The load box of an outdoor robot is a long trough of 2 mm aluminium sheet that overhangs its short base at both ends. Two rails on its floor, running lengthwise, stiffen it. The datum is the middle of the box, on the top of its floor.

- End plates stand 655 mm each way.
- Each rail's centre line is 28 mm off the middle. A duct at least 35 mm wide must stay free between the two for cables and load-cell seats.
- Two M8 socket screws, 100 mm each way, hold rail and box to the chassis. They go in from above, and their heads are 13 mm across.
- Cross ribs, 16 mm deep at the foot, stand on the rails, under a cargo tray whose underside is at 62 mm.
- Someone leaning on an end presses with up to 440 N, 657 mm from the middle.
- 60 a year.

The rail works in bending, and the space is taller than it is wide: 46 mm up to the ribs, about 20 mm across. A 20 x 40 x 2 mm tube on edge uses it well. It leaves a 36 mm duct and 6 mm between ribs and tray. I saw it to 1,290 mm, 10 mm short of each end plate.

The screws clamp only the bottom wall, so the tube isn't crushed. A 14 mm hole in the top lets the head drop through, and the bottom hole is 9 mm. Inside there are 16 mm for the 13 mm head.

Those holes are the weak section. An end load of 440 N at 557 mm from the screws is 245 N·m. If the two rails took it alone, they would see about 93 MPa. 6063-T6 bears that, but not beside a weld. The rails therefore rely on the trough that they are welded to, whose much deeper section takes a share.

The model, in CadQuery:

```python
"""Box rail. The origin is the middle of the tube: 20 mm above the box's floor and 28 mm to one side of the box's middle."""

import cadquery as cq

SHEET = 2
RAIL_W = 20
RAIL_H = 40
RAIL_L = 1290
BOLT_X = 100
CLEAR = {3: 3.4, 4: 4.5, 5: 5.5, 6: 6.6, 8: 9, 10: 11}  # ISO 273 clearance holes

rail = (
    cq.Workplane("YZ")
    .rect(RAIL_W, RAIL_H)
    .rect(RAIL_W - 2 * SHEET, RAIL_H - 2 * SHEET)
    .extrude(RAIL_L / 2, both=True)
)

bolts = cq.Workplane("XY").pushPoints([(-BOLT_X, 0), (BOLT_X, 0)])
rail = rail.cut(bolts.circle(CLEAR[8] / 2).extrude(RAIL_H / 2, both=True))
rail = rail.cut(bolts.circle(7).extrude(RAIL_H))  # the bolt's head drops through

result = rail
```
